A live 12 V copper plate rests on an earthed steel ledge at the back of a power shelf. The clamp holds it down and keeps the earthed screws away from the copper.

Heights are from the ledge's top.

- Plate: copper from 1.5 to 11.5, with a 0.5 mm coat above and below and a 1 mm pad under it. It is 180 mm wide here.
- Two holes, 150 mm apart: 6.6 mm through, with a bare seat 14.5 mm in diameter and 5.5 mm deep from the copper's top.
- M4 nuts sit under the ledge on the same axes.
- Steel lid: underside at 13.3. Nothing live may touch it.
- Fore and aft there is 25 mm of room.
- Load: up to 150 N along the shelf when the plate's far end is pushed into its clip; assume the clamp takes it alone. The push runs 29.5 mm to the side of the nearer hole, away from the other one.
- Warm copper, flame-retardant material, 2,000 a year.

Only 1.3 mm is free between the coated plate and the lid, so the screw heads have to go down into the plate's seats, with insulation all round them. I mould strap, cups and bushes as one piece in glass-filled PBT V0.

The strap is 184 × 18 mm and 1.2 mm thick, leaving 0.1 mm under the lid; a lid that bends down meets only plastic there. At each hole a 13.7 mm cup drops into the seat. Its 10.6 mm inside takes an M4 pan head, which presses on a 1.5 mm floor and so clamps the copper directly.

Below the cup a 6.4 mm bush with a 4.3 mm hole lines the plate's full 4.5 mm of remaining thickness. Its wall is about 1 mm. The push runs 29.5 mm outside the nearer bush, which therefore takes 150 × (150 + 29.5) / 150 = 179.5 N and bears 179.5 / (6.4 × 4.5) = 6.2 MPa; the other takes 29.5 N the opposite way. Glass-filled PBT stands that easily, even warm.

Cups and bushes taper by 0.5° and the cups' insides by 1°, so the piece leaves a two-part mould without slides.

CAD program (FreeCAD, mm):

```python
"""Bar clamp. Upside down, with the face under the lid on z = 0. Cups and bushes keep the earthed screws off the copper."""

import math

import FreeCAD as App
import Part
from FreeCAD import Vector

LABEL_R = 2
DRAFT = 1
PLATE_T = 10
SKIN = 0.5
M6_CLEAR = 6.6
SEAT_D = 14.5
SEAT_DEEP = 5.5
EXIT_PITCH = 150
EXIT_L = 184
EXIT_W = 18
EXIT_T = 1.2
CUP_FLOOR = 1.5


def drafted_pair(diameter, height, draft, z=0):
    top_r = diameter / 2 - height * math.tan(math.radians(draft))
    return [
        Part.makeCone(diameter / 2, top_r, height, Vector(x, 0, z))
        for x in (-EXIT_PITCH / 2, EXIT_PITCH / 2)
    ]


def clamp_cups():
    """Room for the heads of an output bar's clamp screws."""
    return drafted_pair(10.6, EXIT_T + SKIN + SEAT_DEEP - CUP_FLOOR, DRAFT)


def sticker(length, width, thickness):
    plate = Part.makeBox(length, width, thickness, Vector(-length / 2, -width / 2, 0))
    upright = [
        e for e in plate.Edges
        if abs(e.Vertexes[0].Z - e.Vertexes[1].Z) > thickness / 2
    ]
    return plate.makeFillet(LABEL_R, upright)


seat = EXIT_T + SKIN + SEAT_DEEP
clamp = sticker(EXIT_L, EXIT_W, EXIT_T)
for z, outside, height in ((0, SEAT_D - 0.8, seat), (seat, M6_CLEAR - 0.2, PLATE_T - SEAT_DEEP)):
    for bush in drafted_pair(outside, height, DRAFT / 2, z):
        clamp = clamp.fuse(bush)
clamp = clamp.removeSplitter()
for cup in clamp_cups():
    clamp = clamp.cut(cup)
for x in (-EXIT_PITCH / 2, EXIT_PITCH / 2):
    clamp = clamp.cut(Part.makeCylinder(4.3 / 2, seat + PLATE_T, Vector(x, 0, 0)))

result = clamp.removeSplitter()
Part.show(result)
```
